Two folding drone blades turn on pins between a hub below and this piece above, which holds the pins' upper ends and closes the propeller. Measure from the shaft's axis, with the blades along x.

- Pins: 6 mm hardened, at x ±41, standing 3 mm above the shoulders of the hub's posts.
- Posts: 11 mm across, at x ±23.5, each with a spigot 7.96 mm across and 1.8 mm high and an M5 thread down its middle.
- The pins must stand upright, and must not be able to work out upward.
- Four motor screws with 5.5 mm heads at (±8, ±13) must be reachable past it.
- Load: half of each blade's 2.0 kN pull, outward at each pin.
- Spins at 5,240 rpm in rain and pesticide mist. 3,000 a year.

This is a flat link with four accurate holes, so it is milled from 6061 and anodised. Seats and pin sockets are all reamed from the underside in one set-up, because their spacing is what keeps the pins upright.

It is 4.5 mm thick. The pin sockets are blind, 3.3 mm deep, so 1.2 mm of metal shuts each pin in. The post seats are 8 mm across and 2.5 mm deep. They locate on the spigots with 0.02 mm a side, and the strap lands on the posts' shoulders before a spigot bottoms.

The seats are the weakest place: 18 mm of width less the seat and the 5.5 mm screw hole leaves about 49 mm², and 1,000 N makes 21 MPa. The width can't grow nearer the shaft, since the motor screws' heads begin 10.25 mm from the middle and the strap ends at 9. Over the pins it swells to 22 mm. The top edge is bevelled by 1.2 mm.

The part in CadQuery (millimetres):

```python
"""Propeller strap."""

import math
import cadquery as cq

CLEAR_5 = 5.5
HUB_WIDE = 22
STRAP_THICK = 4.5
STRAP_WIDE = 18
STRAP_BEVEL = 1.2
STRAP_SCREW_X = 23.5
BLADE_PIVOT = 41
PIN_D = 6
PIN_SOCKET_D = PIN_D + 0.02
STRAP_SOCKET = 3.3
STRAP_SEAT_D = 8
STRAP_SEAT = 2.5
LEAD_CHAMFER = 0.3
HUB_BLEND = 8
SIDES = (1, -1)


def lathe(profile):
    """The solid of a profile of (radius, z) about Z."""
    return cq.Workplane("XZ").polyline(profile).close().revolve(360, (0, 0, 0), (0, 1, 0))


def reamed_socket(d, deep):
    """A flat-bottomed hole up Z, with a lead-in."""
    return lathe([(0, 0), (d / 2 + LEAD_CHAMFER, 0), (d / 2, LEAD_CHAMFER), (d / 2, deep), (0, deep)])


def strap_plan():
    """A straight strap that blends into a round hub at each end."""
    hub_r = HUB_WIDE / 2
    half = STRAP_WIDE / 2
    # the blend arc touches the strap's side at flat_x and the hub at (hub_x, hub_y)
    reach = hub_r + HUB_BLEND
    dx = math.sqrt(reach**2 - (half + HUB_BLEND) ** 2)
    flat_x = BLADE_PIVOT - dx
    hub_x = BLADE_PIVOT - dx * hub_r / reach
    hub_y = (half + HUB_BLEND) * hub_r / reach
    tip = BLADE_PIVOT + hub_r
    return (
        cq.Workplane("XY")
        .moveTo(-flat_x, half)
        .lineTo(flat_x, half)
        .tangentArcPoint((hub_x, hub_y), relative=False)
        .threePointArc((tip, 0), (hub_x, -hub_y))
        .tangentArcPoint((flat_x, -half), relative=False)
        .lineTo(-flat_x, -half)
        .tangentArcPoint((-hub_x, -hub_y), relative=False)
        .threePointArc((-tip, 0), (-hub_x, hub_y))
        .tangentArcPoint((-flat_x, half), relative=False)
        .close()
    )


strap = strap_plan().extrude(STRAP_THICK).faces(">Z").edges().chamfer(STRAP_BEVEL)
strap = strap.cut(
    cq.Workplane("XY")
    .pushPoints([(s * STRAP_SCREW_X, 0) for s in SIDES])
    .circle(CLEAR_5 / 2)
    .extrude(STRAP_THICK)
)
for s in SIDES:
    strap = strap.cut(reamed_socket(STRAP_SEAT_D, STRAP_SEAT).translate((s * STRAP_SCREW_X, 0, 0)))
    strap = strap.cut(reamed_socket(PIN_SOCKET_D, STRAP_SOCKET).translate((s * BLADE_PIVOT, 0, 0)))

result = strap
```
